Behind a robot's elbow sit a small circuit board and the plugs of a motor. They need a removable cover. Sizes are from the forearm's axis on the housing's flat rear face.

- The face extends 98 mm to each side, 100 mm up and 109 mm down. Its upper opening is 182 mm wide.
- M5 threads: ±80 mm across, at 14 mm above and 90 mm below the axis.
- Board: 110 x 56 mm, centred 58 mm below the axis, its outer side 10 mm from the face. Terminals and leads need 25 mm over it.
- Two 7 mm cables leave straight back, ±16 mm across and 16 mm above the axis, through M20 glands.
- A hood presses its own gasket on the cover's top, level with the housing's.
- Coolant mist and chips must stay out.
- Only knocks and the cables' weight load it.
- 150 a year.

At 150 a year a mould for a box this size is hard to pay back, and the loads are small. The cap is printed in PA12 powder, which forms walls, screw pillars and sealing lip in one piece.

The box is 184 mm wide, 202 mm high and 42 mm deep with 3 mm walls. That leaves about 29 mm over the board. Its side walls overlap the edges of the 182 mm opening by 1 mm. A lip 6 mm wide runs round the sides and bottom and presses a foam gasket on sound metal; the hood's gasket closes the top.

The wall touches the housing and the lip stands 2 mm off it, so a 3 mm gasket is always squeezed by the same amount. Four hollow pillars let the M5 heads sit 9 mm from the housing, so short screws serve. Two 20.4 mm holes take the glands.

The screws stand inside the gasket, and under bare heads coolant that gathers in the hollow pillars could creep through the screw holes and under the pillars' feet into the box. So each screw has a bonded sealing washer for M5 under its head, 9 mm across and 1 mm thick, which goes down the pillar's 10 mm bore. It lies on 8 mm of plastic, so an M5 x 16 screw reaches 7 mm into the housing.

The model, in CadQuery:

```python
"""Rear cap. Its wall stands on the housing, and its lip presses the gasket."""

import cadquery as cq

CLEARANCE = {3: 3.4, 4: 4.5, 5: 5.5, 6: 6.6, 8: 9, 10: 11, 12: 13.5, 16: 17.5}
COUNTERBORE = {4: 8, 5: 10, 6: 11, 8: 15, 10: 18, 12: 20, 16: 26}
GLAND_HOLE = 20.4


def corners(x, y, about=(0, 0)):
    return [(about[0] + a * x, about[1] + b * y) for a in (-1, 1) for b in (-1, 1)]


ELBOW_TOP = 100
CAP_GASKET = (3, 2)
CAP_HALF, CAP_FROM, CAP_TO, CAP_DEEP, CAP_WALL, CAP_FOOT, CAP_GLANDS = 92, -102, ELBOW_TOP, 42, 3, 8, [(-16, 16), (16, 16)]
CAP_SCREWS, CAP_CORNER, CAP_LIP, CAP_LIP_T = corners(80, 52, (0, -38)), 6, 6, 4


def cap_rim(out, z, thick):
    """The rear cap's rim, grown by so much at the sides and below; its top is level with the elbow's."""
    tall = CAP_TO - CAP_FROM + out
    return (
        cq.Workplane("XY", origin=(0, CAP_TO - tall / 2, z))
        .rect(2 * (CAP_HALF + out), tall)
        .extrude(thick)
        .edges("|Z and <Y")
        .fillet(CAP_CORNER + out)
    )


middle, high = (CAP_FROM + CAP_TO) / 2, CAP_TO - CAP_FROM


def cap_block(inset):
    return (
        cq.Workplane("XY", origin=(0, middle, 0))
        .rect(2 * (CAP_HALF - inset), high - 2 * inset)
        .extrude(CAP_DEEP - inset)
        .edges("|Z")
        .fillet(CAP_CORNER - inset)
        .faces(">Z")
        .edges()
        .fillet(CAP_CORNER - 1 - inset)
    )


cap = (
    cap_rim(0, 0, CAP_GASKET[1])
    .union(cap_rim(CAP_LIP, CAP_GASKET[1], CAP_LIP_T))
    .union(cap_block(0))
    .cut(cap_block(CAP_WALL))
)
cap = cap.union(cq.Workplane("XY").pushPoints(CAP_SCREWS).circle(10).extrude(CAP_DEEP - CAP_WALL - 2))
cap = cap.union(cq.Workplane("XY").pushPoints(CAP_SCREWS).circle(8).extrude(CAP_DEEP - 1))
cap = (
    cap.faces(">Z")
    .workplane(origin=(0, 0, CAP_DEEP))
    .pushPoints(CAP_SCREWS)
    .cboreHole(CLEARANCE[5], COUNTERBORE[5], CAP_DEEP - CAP_FOOT)  # a bonded sealing washer, 9 x 1, lies under each head
    .faces(">Z")
    .workplane(origin=(0, 0, CAP_DEEP))
    .pushPoints(CAP_GLANDS)
    .hole(GLAND_HOLE, CAP_WALL)
)

result = cap
```
